The control board of a transfer switch measures mains voltage along its lower edge. Shut that side in, so that an electrician working beside it with the cabinet open cannot put a 12 mm finger on it. He should still see the board.

Positions are from the board's middle, depths from the mounting plate behind it.
- Board 150 x 100 mm, front face 11.6 deep, parts under 30 mm tall on it.
- M3 pillars at (±70, ±45), 41.6 deep.
- Seven mains leads come in from below, less than 21 deep, at x = -49.25, -41.75, -34.25, -26.75, 20.3, 27.8 and 35.3.
- Low-voltage plugs at (69, 3) and (69, 27), and a row along the upper edge, must stay in reach with the cover on.
- Neighbours: rail devices up to x = -81, a duct from x = 80.9, another below y = -61.9.
- -20 to +50 °C, 500 a year.

Three sides need closing and the upper one must stay open for its plugs, so the cover is a clear hood with three skirts. It is cut flat from 1.5 mm flame-retardant polycarbonate and bent hot, which needs no mould for 500 a year.

The face rests on the four pillars, 30 mm above the board. The skirts reach down to 3 mm from the mounting plate, so they also close off the board's rear. At 159 mm wide the hood fits the 161.9 mm between the rail devices and the duct, and its side skirts stand 3 mm off the board.

The lower skirt stands only 0.5 mm from the board's edge. It is a comb: each mains lead has its own slot, 4.5 mm wide and open toward the plate, so the cover lifts off without unwiring anything. One wide opening for all the leads would let a finger in.

On the right, a 48 mm notch through face and skirt leaves both low-voltage plugs free. Alone, it would defeat the cover: with a plug pulled, a finger would get in under the face, and the nearest mains pin, at (35.3, -44), is only 44 mm from the notch's corner at (60, -8), where a finger reaches 80 mm. So an L-shaped wall of the same sheet, bent hot, is cemented under the face along the notch's left and lower edges: 45 and 15 mm long and 25 mm deep. Round its upper end, the nearest mains pin is 84 mm away. Its right end stops 3 mm short of the side skirt, clear of the bend. The wall leaves 5 mm above the board, and the board's designer is asked to keep parts under it lower than this.

CAD program (CadQuery, mm):

```python
"""Board cover. A clear hood, whose three skirts shut in the board's mains side down to the plate; each voltage lead has a slot of its own. Origin: the middle of its face."""

import cadquery as cq

BOARD_W = 150
BOARD_H = 100
BOARD_R = 3
BOARD_T = 1.6
BOARD_LEVEL = 10
BOARD_ROOM = 30
BOARD_COVER_T = 1.5
BOARD_SOCKETS = {  # the middle of the pins, and their nets
    "J1": (-38, -44, ["GRID_L1", "GRID_L2", "GRID_L3", "N"]),
    "J2": (27.8, -44, ["GEN_L1", "GEN_L2", "GEN_L3"]),
    "J3": (-43, 44, ["GEN_CLOSE", "VIN", "GRID_CLOSE", "VIN", "GEN_24V", "GND", "GRID_24V", "GND"]),
    "J4": (22, 44, [f"CT{k}_S{end}" for k in (3, 2, 1) for end in (1, 2)]),
    "J5": (69, 3, ["BATTERY_PLUS", "BATTERY_MINUS", "START", "STANDBY", "START_COM"]),
    "J6": (69, 27, ["RS485_A", "RS485_B", "GND", "CAN_L", "CAN_H", "GND"]),
    "J8": (47, 44, ["GEN_HOME", "VIN", "GRID_HOME", "VIN"]),
    "J9": (60.5, 44, ["STANDBY", "START_COM", "START_AUTO"]),
}
BOARD_CORNERS = [(i * 70, j * 45) for i in (-1, 1) for j in (-1, 1)]
PLUG_NOTCH, PLUG_NOTCH_Y = (15, 48), 16  # in the board's cover
PLUG_WALL = 25  # depth of the wall along the notch's left and lower edges; it leaves 5 above the board, too little for a finger
SKIRT_GAP, COMB_GAP = 3, 0.5  # from its skirts to the board and the plate; the slotted lower one stands nearer, round the ferrules
SKIRT_SLOT = (4.5, 21)  # the width and top level of a voltage lead's slot
MAINS_SOCKETS, MAINS_PITCH = ("J1", "J2"), 7.5
CLEAR = {3: 3.4, 4: 4.5, 5: 5.5, 6: 6.6, 8: 9}


def channel_block(width, length, height, radius):
    """Block standing on the skirts' lower edge, rounded along both sides of its top."""
    return (
        cq.Workplane(origin=(0, 0, -drop))
        .box(width, length, height, centered=(True, True, False))
        .edges("|Y and >Z")
        .fillet(radius)
    )


def comb_block(front, width, height, radius):
    """Block from the front to the middle of the cover, rounded along the front of its top."""
    return (
        cq.Workplane(origin=(0, front, -drop))
        .box(width, -front, height, centered=(True, False, False))
        .edges("|X and >Z and <Y")
        .fillet(radius)
    )


t, face = BOARD_COVER_T, BOARD_LEVEL + BOARD_T + BOARD_ROOM + BOARD_COVER_T
w, h = BOARD_W + 2 * (SKIRT_GAP + t), BOARD_H + 2 * (COMB_GAP + t)
drop = face - SKIRT_GAP

# each bend has an inside radius of t
sides = channel_block(w, h - 4 * t, drop, 2 * t).cut(channel_block(w - 2 * t, h - 4 * t, drop - t, t))
comb = comb_block(-h / 2, w - 4 * t, drop, 2 * t).cut(comb_block(t - h / 2, w - 4 * t, drop - t, t))
cover = sides.union(comb)

notch = (
    cq.Workplane(origin=(BOARD_W / 2, PLUG_NOTCH_Y, 0))
    .rect(2 * PLUG_NOTCH[0], PLUG_NOTCH[1])
    .extrude(-face)
    .edges("|Z")
    .fillet(BOARD_R)
)
# a strip bent round the notch's corner and cemented under the face; the notch cuts it out of a block
wall = (
    cq.Workplane(origin=(BOARD_W / 2 - PLUG_NOTCH[0] - t, PLUG_NOTCH_Y - PLUG_NOTCH[1] / 2 - t, -t - PLUG_WALL))
    .box(PLUG_NOTCH[0] + t, PLUG_NOTCH[1] + t - BOARD_R, PLUG_WALL, centered=(False, False, False))
    .edges("|Z and <X and <Y")
    .fillet(BOARD_R + t)
)
cover = cover.union(wall).cut(notch)

for x, _, nets in map(BOARD_SOCKETS.get, MAINS_SOCKETS):
    slots = (
        cq.Workplane("XZ", origin=(x, -h / 2, -face))
        .rarray(MAINS_PITCH, 1, len(nets), 1)
        .slot2D(2 * SKIRT_SLOT[1], SKIRT_SLOT[0], 90)
        .extrude(-t)
    )
    cover = cover.cut(slots)

cover = cover.cut(cq.Workplane().pushPoints(BOARD_CORNERS).circle(CLEAR[3] / 2).extrude(-t))

result = cover
```
